Inside a robot's upper arm, a circuit board's leads hang over a moving toothed belt. They must never touch it.

Take the motor's shaft as datum, x along the line toward the driven pulley, heights from the belt's upper edge. The board lies over the belt from x = 25 to 71 mm. Its supply leads come in at the end near the motor and cross 1.0 mm above the belt. They cross the belt's edge aslant, one at x = 24.4 mm, with its outer side at 23.6 mm, and the other at 26.1 mm. The motor's plate lies at the guard's height and ends at about x = 22 mm; it slides 1 mm either way to tension the belt. There the belt's two runs lie within 8 mm either side of the centre line. Two bosses stand between the runs, at x = 39.5 and 61.5 mm, with tops 0.3 mm above the belt's edge and M2 threads 3.3 mm deep. Screw heads may stand 2 mm above whatever you fit.

The only force is a lead leaning on it. The space is closed and dry, and the guard has to come off for work on the belt. 40 a year.

The gap between belt and leads decides this part. The bosses hold its underside 0.3 mm above the belt, and the leads start at 1.0 mm, so at most 0.7 mm is left for thickness. I use 0.5 mm 5052 sheet, which keeps 0.2 mm under the leads; 1 mm sheet would push into them.

It is a flat plate, 54 × 19 mm. Lengthways it runs from x = 23.5 to 77.5, past both ends of the board. The supply leads set the front edge: one crosses the belt at x = 24.4 mm, so a guard that began level with the board, at x = 25 mm, would leave it 0.6 mm in front, where it could sag onto the bare belt. At x = 23.5 mm the edge reaches 0.1 mm past that lead's outer side, and leaves about 0.5 mm to the motor's plate at the end of its slide. The leads still cross close to that edge, so they must be dressed inward as well. The rear end stands as far from the screws as the front, so the guard covers the leads whichever way round it goes back after work on the belt. Sideways it reaches 9.5 mm from the centre line, 1.5 mm past the belt. The corners are rounded to 3 mm, and tumbling removes the burr from all edges, since insulation will rest on them.

Two 2.4 mm holes, 22 mm apart, take M2 × 3 screws into the bosses. Their 2.5 mm of thread stays short of the bottom. Laser cutting gives outline and holes in one go, with no bends.

The part in build123d (millimetres):

```python
"""Belt guard. x runs from the arm's shoulder axis, so the motor's shaft stands at x = 142; z = 0 is the guard's underside, 0.3 above the belt."""

import math
from build123d import *

CLEAR = {2: 2.4, 2.5: 2.9, 3: 3.4, 4: 4.5, 5: 5.5, 6: 6.6}


def polar(r, angle, centre=(0, 0)):
    return (centre[0] + r * math.cos(math.radians(angle)), centre[1] + r * math.sin(math.radians(angle)))


def ring(r, count, first=0, centre=(0, 0)):
    return [polar(r, first + 360 * k / count, centre) for k in range(count)]


BELT_GUARD = (54, 19)  # its front edge, at x = 165.5, lies under both supply leads; equal ends let it go on either way round
BELT_GUARD_AT = (192.5, 0)
BELT_GUARD_T = 0.5
BELT_GUARD_SCREWS = ring(11, 2, 0, BELT_GUARD_AT)
ADD = Mode.ADD
CUT = Mode.SUBTRACT
STANDING = (Align.CENTER, Align.CENTER, Align.MIN)


def rounding(before, corner, after, r):
    """Start, middle and end of the arc that rounds a corner; a negative r gives a chamfer's ends."""
    a, b = (before - corner).normalized(), (after - corner).normalized()
    half = math.acos(max(-1, min(1, a.dot(b)))) / 2
    run = r / math.tan(half) if r > 0 else -r
    return corner + a * run, corner + (a + b).normalized() * (r / math.sin(half) - r) if r > 0 else None, corner + b * run


def edges_along(roundings):
    edges = []
    for (start, middle, end), following in zip(roundings, [*roundings[1:], None]):
        if (start - end).length > 1e-6:
            edges.append(Edge.make_line(start, end) if middle is None else Edge.make_three_point_arc(start, middle, end))
        if following and (end - following[0]).length > 1e-6:
            edges.append(Edge.make_line(end, following[0]))
    return edges


def outline(corners):
    """A face through (x, y) or (x, y, r): r rounds the corner, and a negative r chamfers it."""
    if sum(a[0] * b[1] - a[1] * b[0] for a, b in zip(corners, [*corners[1:], corners[0]])) < 0:
        corners = corners[::-1]
    points = [Vector(c[0], c[1]) for c in corners]
    ends = [rounding(points[k - 1], points[k], points[(k + 1) % len(points)], corner[2] if len(corner) > 2 else 0) for k, corner in enumerate(corners)]
    face = Face(Wire(edges_along([*ends, (ends[0][0], None, ends[0][0])])))
    return face if face.normal_at().Z > 0 else -face


def rounded_box(size, r, centre=(0, 0)):
    return outline([(centre[0] + i * size[0] / 2, centre[1] + j * size[1] / 2, r) for i, j in ((-1, -1), (1, -1), (1, 1), (-1, 1))])


def slab(face, z0, z1, mode=ADD, taper=0, plane=Plane.XY):
    """The face extruded from z0 to z1 along the plane's normal."""
    face = face.faces()[0] if z1 > z0 else -face.faces()[0]
    extrude(plane.offset(z0) * face, abs(z1 - z0), taper=taper, mode=mode)


def posts(places, d, z0, z1, mode=ADD):
    with Locations(*[(x, y, min(z0, z1)) for x, y in places]):
        Cylinder(d / 2, abs(z1 - z0), align=STANDING, mode=mode)


def holes(places, d, z0, z1):
    posts(places, d, z0, z1, CUT)


with BuildPart() as guard:
    slab(rounded_box(BELT_GUARD, 3, BELT_GUARD_AT), 0, BELT_GUARD_T)
    holes(BELT_GUARD_SCREWS, CLEAR[2], 0, BELT_GUARD_T)

result = guard.part
```
